Needed 1,000 times a year, this plug closes the rear of a small air cylinder at 7 bar, proof 10.5 bar. It sits in a 22 mm bore on a circlip, whose front face is the datum, and seals with a 20 x 1 mm O-ring. A loose disc with its rear face at 6 mm has to be kept in place from behind, also when release air at the same pressure presses the 25 mm piston against it; grip air enters through a 1.2 mm hole in the cylinder wall at 5 mm and must reach both the disc's four 1.5 mm holes, on an 18.5 mm circle, and its 8 mm centre hole.

At proof pressure grip air pushes the plug onto the circlip with 1.05 x 380 = 399 N. Release air does so through the piston and the disc with 1.05 x 491 = 515 N, while the grip side is vented. Either is light work for 6061-T6. It is turned, then slotted on a mill.

The body is 21.92 mm across and 4.5 mm long, and its chamfered front edge leaves the air hole open. The O-ring groove starts 2 mm from the rear; its 20.4 mm root squeezes the 1 mm cord by 20%.

A 14 mm boss, 1.5 mm high, reaches the disc and holds it. The space left round the boss is a ring channel that joins the air hole to the four small holes wherever they happen to point, so neither piece needs turning to an angle. A slot 3 mm wide and 1 mm deep across the boss takes air to the centre hole.

The part in build123d (millimetres):

```python
"""Rear plug. Its boss holds the loose disc from behind, and leaves a ring room for the grip air."""

from build123d import *

LEAD_IN = 0.3
PLAY = 0.08  # off the plug's diameter; the anodised coat in the bore takes up to half of it
REAR_SEAT_D = 22
STATIC_GROOVE_WIDTH = 1.5
PLUG_GROOVE_D = 20.4
PLUG_GROOVE_AT = 2
PLUG_LENGTH, PLUG_BOSS_D, PLUG_BOSS_HEIGHT = 4.5, 14, 1.5
PLUG_SLOT_WIDTH, PLUG_SLOT_DEPTH = 3, 1
UP = (Align.CENTER, Align.CENTER, Align.MIN)


def ring(outside, inside, height):
    with BuildPart(mode=Mode.PRIVATE) as plain:
        Cylinder(outside / 2, height, align=UP)
        if inside:
            Hole(inside / 2)
    return plain.part


height = PLUG_LENGTH + PLUG_BOSS_HEIGHT
with BuildPart() as plug:
    Cylinder((REAR_SEAT_D - PLAY) / 2, PLUG_LENGTH, align=UP)
    chamfer(plug.edges().group_by(Axis.Z)[-1], LEAD_IN)
    Cylinder(PLUG_BOSS_D / 2, height, align=UP)
    with Locations((0, 0, PLUG_GROOVE_AT)):
        add(ring(REAR_SEAT_D, PLUG_GROOVE_D, STATIC_GROOVE_WIDTH), mode=Mode.SUBTRACT)
    with Locations((0, 0, height - PLUG_SLOT_DEPTH)):
        Box(REAR_SEAT_D, PLUG_SLOT_WIDTH, PLUG_SLOT_DEPTH, align=UP, mode=Mode.SUBTRACT)

result = plug.part
```
